A litter hopper rolls out of its machine on stud rollers bolted to its sides. With the litter lying toward the back, the rear pair can carry all of it: 47 kg full, so 230 N on each roller. The hopper's wall is only 4 mm polyethylene, and the stud would tilt in it. Design the piece that keeps the stud square.

The datum is the stud's axis on the wall's outer face. The stud has an M8 thread and a hexagonal collar, 13 mm across. The roller's middle stands 14.5 mm out from whatever the collar rests on. The wall is upright and flat up to 134 mm above the stud, and may be drilled. The nearest fixed part of the frame, the rail under the roller, is 9 mm from the wall; above the rail the frame is 30 mm away.

Hoppers are hosed out and left in the rain. Each has two such rollers; we build 100 hoppers a year.

The rail pushes the roller up outside the wall, so it tilts the stud: 230 N × 19.3 mm = 4.4 N m. Thin polyethylene can't take that round one hole, but it can take a small force at a distance. The piece is a long steel plate with the stud at its foot and a second M8 hole 115 mm above. There the plate presses on the wall with only 4.4 / 0.115 = 38 N, and the stud pulls as hard at the foot. The upper screw keeps the plate from swinging.

S235, 4.76 mm thick and 30 mm wide, sees 4400 / 81 = 54 MPa beside the stud's hole. It fills about half of the 9 mm beside the rail. The upper screw's head, 8 mm high, stands 12.8 mm out, where there are 30.

The ends are round, so no corner digs into the wall, and the top stays 4 mm inside its flat part. Both holes are 8.5 mm. The plate is laser-cut flat and zinc-plated, since it gets wet.

The model, in CadQuery:

```python
"""Runner plate. Holds a rear roller's stud square to the hopper's wall, under the litter's weight. From the stud's axis on the wall, x points up and z outward."""

import cadquery as cq

PLATE = 4.76
RUNNER_PLATE_W, RUNNER_PLATE_PITCH = 30, 115  # width, and from the stud to the screw above it

ends = [(0, 0), (RUNNER_PLATE_PITCH, 0)]
result = (
    cq.Workplane("XY")
    .center(RUNNER_PLATE_PITCH / 2, 0)
    .slot2D(RUNNER_PLATE_PITCH + RUNNER_PLATE_W, RUNNER_PLATE_W)
    .center(-RUNNER_PLATE_PITCH / 2, 0)
    .pushPoints(ends)
    .circle(4.25)
    .extrude(PLATE)
)
```
